This part seats the middle of a float on an underwater vehicle's frame and also anchors a propeller guard.

- The float is a painted tube, 130 mm across. Its axis is the datum, and distances along it count from the post.
- Straight below the float stands a 25 mm aluminium post, to be welded on. It is cut to suit this part.
- Level with the axis, on the inboard side, two 8 mm guard rods end against the part, 100 mm to either side of the post. Their ends are tapped M3 and are also cut to suit.
- Two steel bands, 9 mm wide, pull the float in, at 19 and 48 mm to one side of the post.
- The float lifts 105 N in water and weighs 7.3 kg in air.
- Nothing may stand proud under the float.
- Seawater service; ten a year.

Post and guard meet the float a quarter turn apart, so one curved sheet can serve both. I centre it between them and let it run 20° past each, which makes 130°. At the post that leaves about 10 mm of sheet beyond the tube for the weld.

The guard rods are 200 mm apart, so a length of 220 mm gives 10 mm beyond each rod's centre. Both bands lie well within it.

The sheet is 3 mm 5052-H32, which rolls without cracking, welds to the post and stands seawater. The blank is laser cut and rolled to an inside radius of 65.15 mm. That leaves 0.15 mm round the float for paint, and the bands close it.

The two guard screws go in from the float's side. Their M3 heads are countersunk flush with the sheet, so nothing stands proud under the float.

CAD program (build123d, mm):

```python
"""Mid saddle. The float's axis is z, with the post at z = 0; straight down is at +45 degrees from x, and inboard at -45."""

from math import cos, radians, sin
from build123d import *

CLEAR = {2: 2.4, 3: 3.4, 4: 4.5, 5: 5.5, 6: 6.6, 8: 9}
SADDLE_T, SADDLE_SPAN = 3, 130
LONG_SADDLE = 220
FLOAT_D = 130
SADDLE_PLAY = 0.15
SADDLE_R = FLOAT_D / 2 + SADDLE_PLAY + SADDLE_T
GUARD_HOOP_R = 100
X, Y, Z = Vector(1, 0, 0), Vector(0, 1, 0), Vector(0, 0, 1)
UP = (Align.CENTER, Align.CENTER, Align.MIN)
CUT = Mode.SUBTRACT
SIDES = (-1, 1)
MIDDLE = [(0, 0)]


def face(origin, normal=Z, across=None):
    """A work plane by its outward normal."""
    normal = Vector(normal).normalized()
    across = Vector(across) if across is not None else (Y if abs(normal.X) > 0.9 else X)
    return Plane(Vector(origin), x_dir=across - normal * across.dot(normal), z_dir=normal)


def polar(r, angle):
    return r * cos(radians(angle)), r * sin(radians(angle))


def places(plane, spots=MIDDLE):
    return [plane.location * Pos(*spot) for spot in spots]


def outline(plane, *corners):
    """A closed sketch through corners (u, v), (u, v, chamfer) or (u, v, 0, radius)."""
    with BuildSketch(mode=Mode.PRIVATE) as sketch:
        with BuildLine():
            Polyline(*[corner[:2] for corner in corners], close=True)
        make_face()
        for u, v, *edge in corners:
            if edge:
                vertex = sketch.vertices().sort_by_distance((u, v, 0))[0]
                chamfer(vertex, edge[0]) if edge[0] else fillet(vertex, edge[1])
    return plane * sketch.sketch_local


def boss(plane, d, height, spots=MIDDLE, mode=Mode.ADD):
    with Locations(*places(plane, spots)):
        Cylinder(d / 2, height, align=UP, mode=mode)


def bored(plane, d, depth, spots=MIDDLE):
    """Through or flat-bottomed holes, down from a face."""
    boss(plane.offset(-depth), d, depth, spots, CUT)


def countersunk(plane, m, depth, spots=MIDDLE, deeper=0):
    """For ISO 10642 heads."""
    bored(plane, CLEAR[m], depth, spots)
    with Locations(*[at * Rot(180, 0, 0) for at in places(plane, spots)]):
        Cone(1.12 * m + deeper, m / 2, 0.62 * m + deeper, align=UP, mode=CUT)


def saddle(r, length, t=SADDLE_T):
    """Rolled about z, its middle on +x."""
    with BuildPart() as piece:
        section = outline(Plane.XZ.rotated((0, 0, -SADDLE_SPAN / 2)), (r, -length / 2), (r + t, -length / 2), (r + t, length / 2), (r, length / 2))
        revolve(section, Axis.Z, SADDLE_SPAN)
    return piece.part


def make_long_saddle():
    return saddle(SADDLE_R - SADDLE_T, LONG_SADDLE)


with BuildPart() as piece:
    add(make_long_saddle())
    way = Vector(polar(1, -45))
    countersunk(face(way * (SADDLE_R - SADDLE_T - 0.1), -way, Z), 3, 2 * SADDLE_T, [(side * GUARD_HOOP_R, 0) for side in SIDES], 0.1)

result = piece.part
```
